One gearmotor raises a pallet cart's decks through two 10B chains, each to a 25-tooth sprocket on its own shaft, and both chains start from this part. The reducer's shaft is 25 mm across with an 8 mm key, and turns at 21.4 rpm; the driven shafts should turn at 11 rpm. From the shaft's shoulder, the shaft is 50 mm long, the chains run at 20 and 46 mm, and a 6008 bearing (40 x 68 x 15 mm) supports the outer end from 62 mm on. The torque is 260 N m rated and 347 at its peak, and an uneven load may put all of it on one chain. 300 a year, indoors.

Turning 21.4 rpm into 11 with 25 teeth calls for 13. Their pitch radius is 33.2 mm, so one chain with the whole rated torque pulls 7.8 kN. That is why the outer bearing exists, and why its journal must run true to the bore.

I therefore make rows, hub and journal from one piece of 42CrMo4, with bore, journal and both rims turned in one set-up. The teeth are then milled, 9.1 mm wide, with their sides relieved at the tips to lead the chain on.

The hub is 47 mm across, and the tooth gaps end at a radius of 28 mm, so the cutter clears it. The part is 78 mm long: 62 of hub and 16 of journal. The keyway is broached right through and leaves 3.7 mm of wall in the journal at its corners. An M6 set screw over the key sits midway between the rows, where a hex key can reach it.

CAD program (CadQuery, mm):

```python
"""Lift pinion. z = 0 stops on the reducer's shaft; the keyway and the set screw over it lie toward +x."""

import math
import cadquery as cq

KEYS = {20: (6, 6, 3.5, 2.8), 25: (8, 7, 4, 3.3), 30: (8, 7, 4, 3.3), 35: (10, 8, 5, 3.3), 40: (12, 8, 5, 3.3)}
TIGHT = 0.01  # on a shaft, k6, under a bearing
MOTOR_PLATE_Y = -12
CHAIN_10B = (15.875, 10.16, 9.65, 13.28, 5.08, 19.6, 14.7, 9.1)
TOOTH_RELIEF = (1.5, 5)  # off each side of a tooth at its tip, and how far down it runs out
LIFT_TEETH = (13, 25)
LIFT_HUBS = (47, 80)
LIFT_CHAIN_Y = (-63, -37)  # to the front and to the rear shaft
LIFT_SHAFT = 25
LIFT_SHOULDER = (35, 5)
PINION_Y = MOTOR_PLATE_Y - LIFT_SHOULDER[1]  # one pinion with a row of teeth for each chain stops on the shaft's shoulder
PINION_HUB_L, JOURNAL_L = 62, 16
PINION_BEARING = (40, 68, 15)  # 6008 on the pinion's journal, so that both chains pull between two bearings


def keyway(bore, length):
    """A hub's keyway, toward +x."""
    return cq.Workplane().box(bore / 2 + KEYS[bore][3], KEYS[bore][0], length, centered=(False, True, False))


def turned(*corners):
    """A solid turned about z from the (diameter, z) corners of its outline."""
    return cq.Workplane("XZ").polyline([(d / 2, z) for d, z in corners]).close().revolve(360, (0, 0), (0, 1))


def pitch_radius(chain, teeth):
    return chain[0] / 2 / math.sin(math.pi / teeth)


def tip_radius(chain, teeth):
    return pitch_radius(chain, teeth) + 0.34 * chain[1]


def tooth_gap(chain, teeth):
    """Half of the gap on +x, to ISO 606: its root, the end of the roller's seat, and the flank's end just beyond the tip."""
    p, seat, flank = pitch_radius(chain, teeth), 0.505 * chain[1], 0.12 * chain[1] * (teeth + 2)
    span, reach = math.radians(70 - 45 / teeth), tip_radius(chain, teeth) + 0.3
    end, centre = ((p - r * math.cos(span), r * math.sin(span)) for r in (seat, seat + flank))
    away = math.hypot(*centre)
    turn = math.atan2(centre[1], centre[0]) - math.acos((away**2 + reach**2 - flank**2) / (2 * away * reach))
    return (p - seat, 0), end, (reach * math.cos(turn), reach * math.sin(turn))


def tooth_gaps(chain, teeth, length):
    """All gaps; one lies on -x."""
    (root, end, tip), beyond = tooth_gap(chain, teeth), tip_radius(chain, teeth) + 2
    gap = (
        cq.Workplane()
        .moveTo(end[0], -end[1])
        .threePointArc(root, end)
        .lineTo(*tip)
        .lineTo(beyond, tip[1])
        .lineTo(beyond, -tip[1])
        .lineTo(tip[0], -tip[1])
        .close()
        .extrude(length)
        .val()
    )
    return cq.Workplane().polarArray(0, 180, 360, teeth).eachpoint(lambda loc: gap.moved(loc))


PINION_ROWS = [PINION_Y - y for y in LIFT_CHAIN_Y[::-1]]
PINION_L, PINION_SCREW_Z, PINION_TIP_D = PINION_HUB_L + JOURNAL_L, sum(PINION_ROWS) / 2, 2 * tip_radius(CHAIN_10B, LIFT_TEETH[0])


def row_flank(row, side):
    """One side of a row of teeth as it is turned, (diameter, z) from the hub outward."""
    z = row + side * CHAIN_10B[-1] / 2
    return [(LIFT_HUBS[0], z), (PINION_TIP_D - 2 * TOOTH_RELIEF[1], z), (PINION_TIP_D, z - side * TOOTH_RELIEF[0])]


JOURNAL = [(PINION_BEARING[0] - 2, PINION_L), (PINION_BEARING[0] + TIGHT, PINION_L - 1), (PINION_BEARING[0] + TIGHT, PINION_HUB_L), (LIFT_HUBS[0], PINION_HUB_L)]

rows = [corner for row in PINION_ROWS[::-1] for corner in (*row_flank(row, 1), *row_flank(row, -1)[::-1])]
screw = cq.Workplane("YZ", origin=(0, 0, PINION_SCREW_Z)).circle(6 / 2).extrude(LIFT_HUBS[0])
pinion = (
    turned((LIFT_SHAFT, PINION_L), *JOURNAL, *rows, (LIFT_HUBS[0], 0), (LIFT_SHAFT + 2, 0), (LIFT_SHAFT, 1))
    .cut(tooth_gaps(CHAIN_10B, LIFT_TEETH[0], PINION_L))
    .cut(keyway(LIFT_SHAFT, PINION_L))
    .cut(screw)
)

result = pinion
```
